Wanted: the wheel that takes a servo's third reduction, in a gap between other moving gears. Heights count from the underside of the servo.

- Mating pinion: hardened-and-tempered steel, 10 teeth, module 0.4, 20 degrees, shift +0.4, 9.2 mm away, teeth from 30.6 to 33.3.
- Reduction 3.6 to 1.
- Seat: a bronze spigot of 4.54 mm h7, rising from a shoulder at 31.1 to 33.3. The spigot's end must stand proud, as it takes the thrust.
- Neighbours: a large wheel turns below with its top at 30.7; the output shaft, 6.6 mm across, stands 11 mm away; fixed parts above start at 33.5.
- Load: 0.44 N m at a stall, in both directions, with frequent shocks from the linkage.
- 100,000 a year.

Ten teeth times 3.6 gives 36. The shift of -0.4 mirrors the pinion's, so the centres stay at 9.2 mm, and it draws the tips in to 7.44 mm radius. The output shaft leaves 7.7 mm, so the wheel passes it by 0.26 mm.

The height allows a 2 mm face, from 31.1 to 33.1: 0.4 mm over the wheel below, with the spigot 0.2 mm proud on top. On that face a stall puts 0.44 / 0.0072 = 61 N, about 254 MPa at the root. The flanks of such small teeth are pressed harder still, and brass would be flattened by the steel pinion. So this wheel is 42CrMo4 too, quenched and tempered as bar, then turned and hobbed.

It stays a plain disc. The 4.5 mm H7 bore sits 0.016 to 0.040 mm tight on the spigot over nearly the full thickness, with a lead-in on the lower side, where the spigot enters.

The part in CadQuery (millimetres):

```python
"""Third wheel."""

import math
import cadquery as cq


class Gear:
    def __init__(self, module, teeth, shift, backlash, z, face):
        self.module, self.teeth, self.shift = module, teeth, shift
        self.backlash, self.z, self.face = backlash, z, face


PRESSURE_ANGLE = 20
WHEEL_3 = Gear(0.4, 36, -0.4, 0.03, 31.1, 2)
SPIGOT_3_D = 4.5
BREAK = 0.1


def tip_r(gear):
    return gear.module * (gear.teeth / 2 + 1 + gear.shift)


def root_r(gear):
    return gear.module * (gear.teeth / 2 - 1.25 + gear.shift)


def tooth_gaps(gear):
    """The involute gaps of a gear that has a tooth on +x, as solids over its face width."""
    angle, pitch_r = math.radians(PRESSURE_ANGLE), gear.module * gear.teeth / 2
    base_r, root, outer = pitch_r * math.cos(angle), root_r(gear), tip_r(gear) + 0.01
    tooth = gear.module * (math.pi / 2 + 2 * gear.shift * math.tan(angle)) - gear.backlash

    def flank(r, side):
        roll = math.acos(min(base_r / r, 1))
        half = math.pi / gear.teeth - tooth / (2 * pitch_r) - (math.tan(angle) - angle) + (math.tan(roll) - roll)
        return r * math.cos(half), side * r * math.sin(half)

    start = max(base_r, root)
    middle = (start + outer) / 2
    gap = cq.Workplane("XY", origin=(0, 0, gear.z)).moveTo(*flank(root, -1))
    if start > root:
        gap = gap.lineTo(*flank(start, -1))
    gap = (
        gap.threePointArc(flank(middle, -1), flank(outer, -1))
        .lineTo(outer + gear.module, 0)
        .lineTo(*flank(outer, 1))
        .threePointArc(flank(middle, 1), flank(start, 1))
    )
    if start > root:
        gap = gap.lineTo(*flank(root, 1))
    gap = gap.close().extrude(gear.face).val()

    return cq.Workplane("XY").newObject(
        [gap.rotate((0, 0, 0), (0, 0, 1), (i + 0.5) * 360 / gear.teeth) for i in range(gear.teeth)]
    )


gear = WHEEL_3
bore = SPIGOT_3_D

wheel = (
    cq.Workplane("XY", origin=(0, 0, gear.z))
    .circle(tip_r(gear))
    .circle(bore / 2)
    .extrude(gear.face)
    .faces("<Z")
    .edges(cq.selectors.RadiusNthSelector(0))
    .chamfer(BREAK)
    .cut(tooth_gaps(gear))
)

result = wheel
```
